For the belt pouch, a pair of spring-opened snips must be held shut by something that a gloved thumb can swing on and off.

Datum: the axis of the lower rivet, with y toward the upper rivet when the snips are shut.
- The part swings on the lower rivet's 8 mm shoulder. Between wall and head there is 2.3 mm, of which a squeezed wave washer takes 0.8.
- The upper rivet has an 8 mm shoulder, 3.1 mm long, under a 10 mm head. Its centre is at y = 30 when the handles are squeezed fully shut.
- The spring pushes the rivets apart with about 20 N.
- Knocks in the pouch must not free it; a slight squeeze of the handles should.
- It gets wet, and 20,000 are needed yearly.

The spring can do the holding if the part is a hook. A 10 mm notch centred at y = 30.3 lets the upper rivet move out until it rests at 31.3 mm. The notch's mouth is 0.7 mm lower than that seat, so a lip stands in the rivet's way. Squeezing the handles fully brings the rivet back to 30 mm, clear of the lip, and the thumb can swing the hook off.

The space under the lower rivet's head leaves 1.5 mm for the strip. An 8.2 mm eye turns freely on the 8 mm shoulder. The body narrows to a waist between eye and hook and runs on past the notch to y = 43, which gives the thumb something to push.

It is flat, so one stroke of a compound die pierces and blanks it from hard spring strip, with no hardening after. Tumbling takes off the burrs, and nickel plating keeps out the rain. Plating leaves hydrogen in the steel, which can crack strip this hard, so the hooks are baked at about 200 °C within four hours of plating, for 8 to 22 hours: the stronger the strip, the longer.

CAD program (CadQuery, mm):

```python
"""Latch."""

import math
import cadquery as cq

LATCH_T, EYE_R, EYE_D = 1.5, 6.7, 8.2
NOTCH_D, NOTCH_Y, LIP_Y, LIP_R = 10, 30.3, 34.6, 1
LATCH_BODY = [(-EYE_R, -EYE_R, EYE_R), (-EYE_R, 2, 6), (-2.5, 12, 25), (-4, 28, 0), (-5.5, 37, 8), (-1, 43, 4), (5, 42.5, 5),
              (11.5, 30.5, 12), (2, 16, 22), (EYE_R, 2, 6), (EYE_R, -EYE_R, EYE_R)]


def outline(corners):
    """Straight lines joined by tangent arcs."""
    path = cq.Workplane("XY")
    for i, (x, y, r) in enumerate(corners):
        corner = cq.Vector(x, y)
        back = (cq.Vector(*corners[i - 1][:2]) - corner).normalized()
        ahead = (cq.Vector(*corners[(i + 1) % len(corners)][:2]) - corner).normalized()
        half = back.getAngle(ahead) / 2
        start = corner + back * (r / math.tan(half))
        end = corner + ahead * (r / math.tan(half))
        middle = corner + (back + ahead).normalized() * (r / math.sin(half) - r)
        path = path.lineTo(start.x, start.y) if i else path.moveTo(start.x, start.y)
        if r:
            path = path.threePointArc((middle.x, middle.y), (end.x, end.y))
    return path.close()


# the mouth is lower than the seat, so the lip keeps the rivet in
notch_r = NOTCH_D / 2
lip_x = -math.sqrt(notch_r**2 - (LIP_Y - NOTCH_Y) ** 2)
notch = (
    cq.Workplane("XY")
    .moveTo(-NOTCH_D, NOTCH_Y - notch_r)
    .lineTo(0, NOTCH_Y - notch_r)
    .threePointArc((notch_r, NOTCH_Y), (lip_x, LIP_Y))
    .lineTo(-NOTCH_D, LIP_Y)
    .close()
    .extrude(LATCH_T)
)

latch = outline(LATCH_BODY).extrude(LATCH_T).cut(notch)
latch = (
    latch.edges("|Z")
    .edges(cq.selectors.BoxSelector(
        (-NOTCH_D, NOTCH_Y - notch_r - 0.1, -1),
        (-NOTCH_D / 3, NOTCH_Y + notch_r + 0.1, LATCH_T + 1),
    ))
    .fillet(LIP_R)
)
latch = latch.cut(cq.Workplane("XY").circle(EYE_D / 2).extrude(LATCH_T))

result = latch
```
